- Fixed half of a push-button lock in a prosthetic thumb. Twenty a year.
- A toothed ring on the button's spindle locks in it: 28 teeth, module 0.7, 20°, 21 mm outside, teeth thinned by 0.06 mm.
- Datum: the socket's outer face, inward positive. Locked, the ring's inner teeth lie from −0.1 to 1.3 mm. A push moves them 1.7 mm inward, where the ring must turn freely.
- The ring's neck, 17.4 mm across, lies just outside those teeth and is 1.9 mm long.
- A steel thrust disc closes the inner side. It has a 21.55 mm spigot, 1 mm long, and must stop the pushed ring at 3.0 mm.
- The housing is printed nylon, with room for 24 mm across and one local bulge to 15 mm radius. Of a thumb's two locks, the lower has nylon round the socket only to 3 mm, the upper to 4.5 mm.
- Torque to hold: 1.5 N m, from a 50 N knock on the thumb.

At 1.5 N m the teeth carry 153 N. Printed parts don't share load evenly, so one tooth may take it all: 153 / (1.1 × 1.3) ≈ 107 MPa in shear. That rules out teeth in the nylon itself, and asks for a steel insert.

It starts as 4 mm stainless sheet, laser-cut to 23.5 mm across. A 21.5 mm bore is cut from the inner side, and internal teeth are then broached through the 1.3 mm land that is left. The pushed ring clears that land by 0.3 mm and turns in the bore.

The same bore seats the thrust disc's spigot, 0.02 to 0.06 mm tight. At 4 mm thickness, the spigot's face comes exactly 3 mm in. The wall round the bore is 1 mm.

A key, 4 mm wide and 3 mm long, passes the torque to the housing: 1,500 / 13.2 ≈ 113 N. In the lower lock only 3 mm of its 4 mm thickness lies in the nylon, which leaves 9 mm², or 12.6 MPa. Nylon bears that.

The part in build123d (millimetres):

```python
"""Lock socket. Inside teeth, a key, and a bore in which the pushed ring turns and the thrust disc is seated"""

import math
from build123d import *

MODULE = 0.7
TEETH = 28
STEP = 360 / TEETH
THRUST_D = 23.5
SOCKET_T, SOCKET_LAND, SOCKET_BORE, SOCKET_TIP_D, SOCKET_ROOT_D, KEY_W, KEY_L = 4, 1.3, 21.5, 18.5, 21.3, 4, 3
UP = (Align.CENTER, Align.CENTER, Align.MIN)
CUT = Mode.SUBTRACT
Z = Vector(0, 0, 1)


def polar(r, angle):
    return r * math.cos(math.radians(angle)), r * math.sin(math.radians(angle))


def boss(at, direction, d, length, mode=Mode.ADD):
    with Locations(Plane(at, z_dir=direction)):
        Cylinder(d / 2, length, align=UP, mode=mode)


def hole(at, direction, d, depth):
    boss(at, direction, d, depth, CUT)


def ring_outline(thickness, root, crest):
    """Involute teeth, that thick on the pitch circle; a tooth points along +X."""
    pitch = MODULE * TEETH / 2
    involute = lambda r: (lambda a: math.tan(a) - a)(math.acos(min(pitch * math.cos(math.radians(20)) / r, 1)))
    half = lambda r: math.degrees(thickness / 2 / pitch + involute(pitch) - involute(r))
    radii = root, (root + crest) / 2, crest
    with BuildSketch() as teeth:
        with BuildLine():
            for k in range(TEETH):
                rising, falling = ([polar(r, k * STEP + side * half(r)) for r in radii] for side in (-1, 1))
                ThreePointArc(*rising)
                ThreePointArc(rising[-1], polar(crest, k * STEP), falling[-1])
                ThreePointArc(*falling[::-1])
                ThreePointArc(falling[0], polar(root, (k + 0.5) * STEP), polar(root, (k + 1) * STEP - half(root)))
        make_face()
    return teeth.sketch


def socket_outline(grow=0.0):
    with BuildSketch() as socket:
        Circle(THRUST_D / 2 + grow)
        Rectangle(THRUST_D / 2 + KEY_L + grow, KEY_W + 2 * grow, align=(Align.MIN, Align.CENTER))
    return socket.sketch


def socket_teeth():
    return ring_outline(math.pi * MODULE / 2, SOCKET_TIP_D / 2, SOCKET_ROOT_D / 2)


with BuildPart() as socket:
    extrude(socket_outline(), SOCKET_T)
    extrude(socket_teeth(), SOCKET_T, dir=Z, mode=CUT)
    hole((0, 0, SOCKET_LAND), Z, SOCKET_BORE, SOCKET_T)

result = socket.part
```
